Each of a robot's two battery packs needs holding down, so that it stays put even if the robot tips over. The pack weighs 4.8 kg. Datum: the middle of the pack's top face.

- Two ribs cross the hull beyond the pack's ends. Their upright faces stand 115.5 mm either side of the middle. Their flat tops are 17 mm above the datum and reach from 124.5 to 148.5 mm, with an M4 thread at 137 mm.
- A foam strip of closed-cell nitrile sponge, 200 by 20 mm and 4.5 mm thick, lies between this part and the pack. It should be squeezed to 3 mm.
- Webbing handles on the pack leave 76 mm free across the middle.
- An electronics tray lies on the ribs, with openings 54 mm wide for this part's ends. The underside of the tray is level with the rib tops.
- Dry inside, but the air is damp. 600 a year.

The pack's top is lower than the ribs, so the part must dip between them. I laser-cut a strip of 2 mm stainless 304 and bend it six times: two feet on the ribs, a flat middle 14 mm lower, and a flange along each of the middle's long edges. The middle's underside then sits 17 - 14 = 3 mm above the pack, which squeezes the foam by the right amount when the feet are screwed down, as long as the middle stays flat. Nobody has to judge the tightness.

The strap is 48 mm wide. It passes between the handles with 14 mm a side, and its feet fit the tray's openings with 3 mm a side. Its upright legs stand 4 mm clear of the ribs, so it drops in without jamming. The holes are 4.8 mm for M4.

Tipped over, the pack's 47 N lies on the 200 mm of foam, between screws 274 mm apart. The foam's push adds to that, and it is the larger load: held at 3 mm, even soft sponge presses with about 0.02 MPa, or 80 N on 200 × 20 mm. That would bow a flat strap 0.9 mm with its feet held rigid and 4.3 mm if they rock.

A flat strap would give way until the foam is some 0.6 to 1.1 mm thicker in the middle than the 3 mm asked for, and more with firmer sponge. So the middle's two long edges are turned up into flanges 10 mm high and 200 mm long, within the same 48 mm width. They make the middle over 20 times as stiff and stay 4 mm below the tray. Notches 3 mm long and 5 mm deep at their ends keep the sheet from tearing as it is bent.

If the feet rock, the middle now bows 4.3/20 = 0.2 mm. The flat ends and the legs add (40 × 37³/3 + 40 × 26.5² × 14)/(193000 × 32) = 0.2 mm, so the foam is at most about 0.4 mm thicker than asked for. Firmer sponge would add to that, so I would still check the strap's bow on the first robot.

The stress is highest between the notches, where 38 mm of flat sheet is left, 37 mm from the screw. Tipped over, pack and foam together give (47 + 80)/2 × 37/(38 × 2²/6) = 93 MPa there, under half of the 205 MPa at which 304 yields.

CAD program (FreeCAD, mm):

```python
"""Battery strap. The origin is the middle of its underside, 3 mm above the pack's top face."""

import math
import FreeCAD as App
import Part
from FreeCAD import Vector

SHEET = 4
BELLY_Z = 52
FLOOR_Z = BELLY_Z + SHEET
FOAM_SET = 3
RIB_X = 115.5
RIB_FLANGE = 33
RIB_TOP = 151
RIB_SCREW_X = 137
PACK = (225, 154, 71)
THIN = 2
THIN_R = 2
PACK_PAD_T = 5
STRAP_W = 48
PACK_Z = FLOOR_Z + THIN + PACK_PAD_T
STRAP_Z = PACK_Z + PACK[2] + FOAM_SET
STRAP_DIP, STRAP_X, STRAP_END = RIB_TOP - STRAP_Z, RIB_X - 4, RIB_X + RIB_FLANGE
STRAP_PATH = [(-STRAP_END, STRAP_DIP), (-STRAP_X, STRAP_DIP), (-STRAP_X, 0), (STRAP_X, 0), (STRAP_X, STRAP_DIP), (STRAP_END, STRAP_DIP)]
FLANGE_L, FLANGE_H = 200, 10  # as long as the foam, and 4 below the tray; they keep the middle flat
FLANGE_PATH = [(-STRAP_W / 2, FLANGE_H), (-STRAP_W / 2, 0), (STRAP_W / 2, 0), (STRAP_W / 2, FLANGE_H)]
NOTCH_L, NOTCH_DEPTH = 3, 5  # free the flanges' ends for bending
BAY_HOLE = 4.8

XZ = App.Rotation(Vector(1, 0, 0), Vector(0, 0, 1), Vector(0, -1, 0), "ZXY")
YZ = App.Rotation(Vector(0, 1, 0), Vector(0, 0, 1), Vector(1, 0, 0), "ZXY")


def rounded_polygon(corners):
    """Face in XY from (point, radius) corners; radius 0 leaves a corner sharp."""
    points = [p for p, r in corners]
    bends = []
    for i, (p, r) in enumerate(corners):
        u = (points[i - 1] - p).normalize()
        v = (points[(i + 1) % len(points)] - p).normalize()
        half = u.getAngle(v) / 2
        setback = r / math.tan(half)
        middle = p + (u + v).normalize() * (r / math.sin(half) - r)
        bends.append((r, p + u * setback, middle, p + v * setback))
    edges = []
    for (r, start, middle, end), following in zip(bends, bends[1:] + bends[:1]):
        if r > 0:
            edges.append(Part.Arc(start, middle, end).toShape())
        edges.append(Part.LineSegment(end, following[1]).toShape())
    return Part.Face(Part.Wire(edges))


def folded_section(plane, path, thickness, radius):
    """Section of a bent sheet whose metal lies to the left of path."""
    path = [Vector(x, y, 0) for x, y in path]
    ways = [(b - a).normalize() for a, b in zip(path, path[1:])]
    pairs = list(zip([ways[0], *ways], [*ways, ways[-1]]))
    other = [p + Vector(-(a + b).y, (a + b).x, 0) * (thickness / (1 + a.dot(b))) for p, (a, b) in zip(path, pairs)]
    path_radii, other_radii = [0], [0]
    for a, b in pairs[1:-1]:
        left_turn = a.cross(b).z > 0
        path_radii.append(radius + thickness if left_turn else radius)
        other_radii.append(radius if left_turn else radius + thickness)
    path_radii.append(0)
    other_radii.append(0)
    section = rounded_polygon(list(zip(path, path_radii)) + list(zip(other, other_radii))[::-1])
    section.Placement = App.Placement(Vector(0, 0, 0), plane)
    return section


strap = folded_section(XZ, STRAP_PATH, THIN, THIN_R).translated(Vector(0, STRAP_W / 2, 0)).extrude(Vector(0, -STRAP_W, 0))

# makes way for the flanges and leaves the notches
notch_l = FLANGE_L + 2 * NOTCH_L
for y in (STRAP_W / 2, -STRAP_W / 2):
    strap = strap.cut(Part.makeBox(notch_l, 2 * NOTCH_DEPTH, 3 * THIN, Vector(-notch_l / 2, y - NOTCH_DEPTH, -1.5 * THIN)))

flanges = folded_section(YZ, FLANGE_PATH, THIN, THIN_R).translated(Vector(-FLANGE_L / 2, 0, 0)).extrude(Vector(FLANGE_L, 0, 0))
part = strap.fuse(flanges).removeSplitter()

for x in (RIB_SCREW_X, -RIB_SCREW_X):
    part = part.cut(Part.makeCylinder(BAY_HOLE / 2, 2 * STRAP_DIP, Vector(x, 0, 0)))

result = part
Part.show(result)
```
